- Covers the belts under a robot's outer arm. IP54.
- Datum: elbow axis, x toward the tool shaft at x = 275; depths from the arm's lower rim.
- Rim: x = 134 to 335, 120 mm wide, 70 mm arc at the rear, 60 mm nose. M4 threads at (277, ±55), (330, 0), (139, 0). Foam on it, 1.5 mm thick, is to be squeezed by a third.
- Inside: a pulley and belt 88 mm across at x = 275, to depth 29; a pinion 29 mm across at (195, 18), to depth 32.
- A turning sleeve 47.5 mm across on the shaft axis ends at depth 64. A felt ring, 47 × 72 × 3 mm, wipes it inside the cover. The cover must come off over a 42 mm tool flange.
- Below, a beam 101 mm wide pivots on the elbow axis, its top at depth 17. It swings to within 39.4° of the x axis on either side, and to 35.8° in a crash.
- 400 a year.

The beam's top lies higher than this cover's lowest faces, so the two have to pass side by side. The rear therefore follows the rim's arc and keeps its rounded corners, which only just clear the beam in a crash. It is a shelf 26 mm high; ahead of it the deep part rises on a slope and is 11 mm narrower a side, until it widens between x = 230 and 270 to the full nose.

The full height is 46 mm, plus 1 mm at the rim, which leaves the pinion ample room. A boss 56 mm across and 17 mm high ends level with the sleeve at depth 64. Its 49 mm opening leaves 0.75 mm round the sleeve and lets the tool flange through.

It is injection moulded in ABS with 2 mm walls, which thin to 1.6 mm round the screw grooves and to about 1.5 mm at the top of the slope. The draft is 1°, and 0.6° in the grooves. The four screw grooves open sideways and along the mould's pull. A 1 mm foot at each screw limits the foam's squeeze, and a 3 mm cove blends shelf and slope.

CAD program (CadQuery, mm):

```python
"""Lower cover, drawn rim down.

x = y = 0 is the elbow axis. z = 0 is the cover's own rim, 1 mm below the arm's, and z runs away from the arm: a depth in the brief is z + 1, and y is reversed.
"""

import math
import cadquery as cq

OUTER_LENGTH = 275
MOULD_DRAFT = 1
CLEAR = {3: 3.4, 4: 4.5, 5: 5.5, 6: 6.6}


def tan(angle):
    return math.tan(math.radians(angle))


def polar(r, angle, centre=(0, 0)):
    return centre[0] + r * math.cos(math.radians(angle)), centre[1] + r * math.sin(math.radians(angle))


OUTER_HALF = 60
CORNER_R = 8
SKIRT_X = 134
SKIRT_R = 70
QUILL_AT = (OUTER_LENGTH, 0)
GASKET_GAP = 1
COVER_FOOT = 7.6
COVER_WALL = 2
COVER_FILLET = COVER_WALL / 2  # inside, where a screw groove or the seal's cup meets the wall
LOW_H, LOW_EDGE, LOW_STEP, LOW_SHELF, LOW_COVE, LOW_SCOOP = 46, 6, 11, 26, 3, (230, 270)
LOW_RAMP = (149, 184)  # where the sloping back starts and ends on the centre line
LOW_BOSS = (56, 17, 49, COVER_WALL)  # the bore passes over the tool flange
GROOVE_W = 8.5
GROOVE_FLOOR = 3
GROOVE_Y = 55
GROOVE_EDGE = 1.5
LOW_SCREWS = [(277, GROOVE_Y), (277, -GROOVE_Y), (OUTER_LENGTH + GROOVE_Y, 0), (SKIRT_X + OUTER_HALF - GROOVE_Y, 0)]


def post(spots, d, z0, z1):
    return cq.Workplane("XY", origin=(0, 0, z0)).pushPoints(spots).circle(d / 2).extrude(z1 - z0)


def arm_outline(z, back, back_r, half, nose, scoop):
    """Plan of the outer arm or a cover at height z: an arc at the back, straight sides, and an S-curve over scoop out to the round nose."""
    centre = back + back_r
    corner = cq.Vector(centre - math.sqrt((back_r - CORNER_R) ** 2 - (half - CORNER_R) ** 2), half - CORNER_R, 0)
    out = (corner - cq.Vector(centre, 0, 0)).normalized()
    a, b = corner + out * CORNER_R, corner + (out + cq.Vector(0, 1, 0)).normalized() * CORNER_R

    def at(x, y):
        return cq.Vector(x, y, z)

    def side(s):
        third = (scoop[1] - scoop[0]) / 3
        return [
            cq.Edge.makeThreePointArc(at(a.x, s * a.y), at(b.x, s * b.y), at(corner.x, s * half)),
            cq.Edge.makeLine(at(corner.x, s * half), at(scoop[0], s * half)),
            cq.Edge.makeBezier([at(scoop[0], s * half), at(scoop[0] + third, s * half), at(scoop[1] - third, s * nose), at(scoop[1], s * nose)]),
            cq.Edge.makeLine(at(scoop[1], s * nose), at(OUTER_LENGTH, s * nose)),
        ]

    rear = cq.Edge.makeThreePointArc(at(a.x, -a.y), at(back, 0), at(a.x, a.y))
    front = cq.Edge.makeThreePointArc(at(OUTER_LENGTH, nose), at(OUTER_LENGTH + nose, 0), at(OUTER_LENGTH, -nose))
    return cq.Wire.assembleEdges([rear, *side(1), front, *side(-1)[::-1]])


def stacked(bands):
    """One solid from bands of outlines; each band is lofted smooth and starts where the one before ends."""
    faces = [cq.Face.makeFromWires(bands[0][0]), cq.Face.makeFromWires(bands[-1][-1])]
    for band in bands:
        faces += [f for f in cq.Solid.makeLoft(band, len(band) == 2).Faces() if f.BoundingBox().zlen > 0.01]
    return cq.Solid.makeSolid(cq.Shell.makeShell(faces)).fix()


def quarter(r, steps=4, to=84):
    """Rise and inset along a rounded edge of radius r."""
    return [(r * math.sin(t) / math.sin(math.radians(to)), r * (1 - math.cos(t))) for t in (math.radians(to * k / steps) for k in range(steps + 1))]


def roof_edge(r):
    """The rounded edge of a cover's roof; it runs out level, so that the grooves' fillets can follow it."""
    return quarter(r, steps=8, to=90)


def lower_cover_body(wall):
    """The lower cover's outside or, with a wall, the room in it."""
    scoop = (LOW_SCOOP[0] + wall / 2, LOW_SCOOP[1] - wall / 2)  # inside, the scoop ends short of the side grooves' fillets

    def plan(z, back, step, edge=0):
        inset = wall + z * tan(MOULD_DRAFT)
        half = OUTER_HALF - inset - step - edge
        return arm_outline(z, back + inset, half + SKIRT_R - OUTER_HALF, half, OUTER_HALF - inset - edge, scoop)

    shelf = [(LOW_SHELF - LOW_EDGE + rise, SKIRT_X + inset, inset) for rise, inset in quarter(LOW_EDGE - wall)]
    foot = (LOW_SHELF - wall + 1, LOW_RAMP[0], LOW_STEP)
    edge = [(LOW_H - LOW_EDGE + rise, LOW_RAMP[1] + 2 * rise + inset + wall, LOW_STEP, inset) for rise, inset in roof_edge(LOW_EDGE - wall)]
    across, up = (LOW_COVE + wall) / (foot[2] - shelf[-1][2]), (LOW_COVE + wall) / (edge[0][0] - foot[0])  # the cove blends the shelf into the step above it
    cove = [[f + (s - f) * across * (1 - t) ** 2 + (e - f) * up * t ** 2 for s, f, e in zip(shelf[-1], foot, edge[0])] for t in (k / 4 for k in range(5))]
    shelf, cove, edge = ([plan(*section) for section in band] for band in (shelf, cove, edge))
    return stacked([[plan(-1 if wall else 0, SKIRT_X, 0), shelf[0]], shelf, [shelf[-1], cove[0]], cove, [cove[-1], edge[0]], edge])


def grooves(screws, width, z):
    """The screw grooves from z upward, open toward the nearest side, with draft."""
    cutters = cq.Workplane("XY")
    for x, y in screws:
        heading = math.copysign(90, y) if y else 180 * (x < OUTER_LENGTH)
        cutters = cutters.union(
            cq.Workplane("XY", origin=(*polar(6, heading, (x, y)), z))
            .slot2D(12 + width, width, heading)
            .extrude(LOW_H + 5, taper=-0.6)
        )
    return cutters


def cover_form(wall=0):
    """The cover's outside with its boss and screw grooves or, with a wall, the room that the mould's core fills."""
    d, rise, _, _ = LOW_BOSS
    r, floor, roof = d / 2 - wall, LOW_H - wall, LOW_H + rise - wall
    section = (
        cq.Sketch()
        .polygon([(0, floor - 1), (r + 8, floor - 1), (r + 8, floor), (r + 0.3, floor), (r - 0.3, roof), (0, roof), (0, floor - 1)])
        .vertices(cq.selectors.NearestToPointSelector((r + 0.3, floor, 0)))
        .fillet(3 + wall)
        .reset()
        .vertices(cq.selectors.NearestToPointSelector((r - 0.3, roof, 0)))
        .fillet(COVER_FILLET if wall else 3.5)
        .reset()
    )
    boss = cq.Workplane("XZ", origin=(*QUILL_AT, 0)).placeSketch(section).revolve(360, (0, 0, 0), (0, 1, 0))

    cutters = grooves(LOW_SCREWS, GROOVE_W + 1.6 * wall, -GASKET_GAP if wall else GROOVE_FLOOR)
    groove_faces = cq.Compound.makeCompound(cutters.faces().vals())
    groove_edges = cq.Compound.makeCompound(cutters.edges().vals())

    def on_groove_rim(edge):
        """Whether a groove's wall breaks through the cover's surface along this edge."""
        middle = edge.positionAt(0.5)
        if middle.z < GROOVE_FLOOR + 1:
            return False
        spot = cq.Vertex.makeVertex(*middle.toTuple())
        return spot.distance(groove_faces) < 0.001 < spot.distance(groove_edges)

    form = (
        cq.Workplane(obj=lower_cover_body(wall))
        .union(boss)
        .cut(cutters)
        .edges()
        .filter(on_groove_rim)
        .sort(lambda e: e.positionAt(0.5).x)
        .fillet(COVER_FILLET if wall else GROOVE_EDGE)
    )
    if not wall:
        form = form.union(post(LOW_SCREWS, COVER_FOOT, -GASKET_GAP, 0))
    return form


def cover_openings():
    """The screw holes and the quill's bore."""
    _, rise, bore, deep = LOW_BOSS
    quill_bore = (
        cq.Workplane("XY", origin=(*QUILL_AT, LOW_H + rise - deep))
        .circle(bore / 2)
        .extrude(deep + 1, taper=-MOULD_DRAFT)
    )
    return post(LOW_SCREWS, CLEAR[4], -GASKET_GAP, GROOVE_FLOOR + 1).union(quill_bore)


result = cover_form().cut(cover_form(COVER_WALL)).cut(cover_openings())
```
